To keep a kitchen drawer unit from tipping when its drawers are out, two 5 × 70 mm countersunk screws with 10 mm heads hold this top rear rail to the wall, each pulled with up to 120 N. The rail spans 350 mm between the unit's sides, into round-ended mortises 28 mm high, 8 wide and 15.5 deep, centred 18.5 mm below the unit's top and 12.5 mm ahead of a 4 mm back panel, which has 5.5 mm screw holes at the mortises' height, 100 mm either side of the middle. A sliding board stops against the rail's front face, 25 mm ahead of the back panel; 2,000 rails are needed a year.

The screws should clamp solid wood against the wall, so the rail fills the full 25 mm from the board's stopping place to the back panel. It is pine, 37 mm high, which brings its top level with the unit's.

Two 5.5 mm holes, 200 mm apart, match those in the back. They are countersunk to 10 mm on the front face, so the heads lie flush and the board meets flat wood. A 70 mm screw passes through 25 mm of rail and 4 mm of back, and leaves 41 mm for the wall.

At a hole, 120 N acting 75 mm from the side gives 9,000 N mm. Even with the countersink's full width taken off the height, the section is 27 × 25²/6 mm³ and the stress about 3.2 MPa.

The tenons are 15 mm long, 21.5 mm wide and 7.8 mm thick, cut square to fit the round-ended mortises without handwork.

CAD program (FreeCAD, mm):

```python
"""Wall rail, drawn lying on its back: +Z is the front in the unit, +Y is up."""

import FreeCAD as App
import Part
from FreeCAD import Vector

WIDTH = 400
WALL = 25  # uprights and sides, flush inside so that the walls guide the drawers
OPENING = WIDTH - 2 * WALL
FRAME_D, FACING_T = 45, 8  # depth of the uprights, and of the facings on the rails
RAIL_D = FRAME_D - FACING_T
RAIL_H = 25
FIT = 0.2  # room for glue
JOINT = 8
TENON_L = 15
TENON_T = JOINT - FIT
TENON_W = 21.5  # its corners just meet the mortise's round ends
WALL_SCREW_D = 5
WALL_HOLE = 5.5
WALL_PITCH = 200


def make_plain_rail(height=RAIL_H, under=RAIL_H / 2):
    """Origin: midway between the tenons; under is the wood below it."""
    length = OPENING + 2 * TENON_L
    tenons = Part.makeBox(
        length, TENON_W, TENON_T, Vector(-length / 2, -TENON_W / 2, -TENON_T / 2)
    )
    body = Part.makeBox(
        OPENING, RAIL_D, height, Vector(-OPENING / 2, -RAIL_D / 2, -under)
    )
    return body.fuse(tenons).removeSplitter()


rail = make_plain_rail()
down = Vector(0, 0, -1)
for x in (-WALL_PITCH / 2, WALL_PITCH / 2):
    top = Vector(x, 0, RAIL_H / 2)
    rail = rail.cut(Part.makeCylinder(WALL_HOLE / 2, RAIL_H, top, down))
    # 90 degree countersink, as deep as its radius
    rail = rail.cut(Part.makeCone(WALL_SCREW_D, 0, WALL_SCREW_D, top, down))

result = rail
Part.show(result)
```
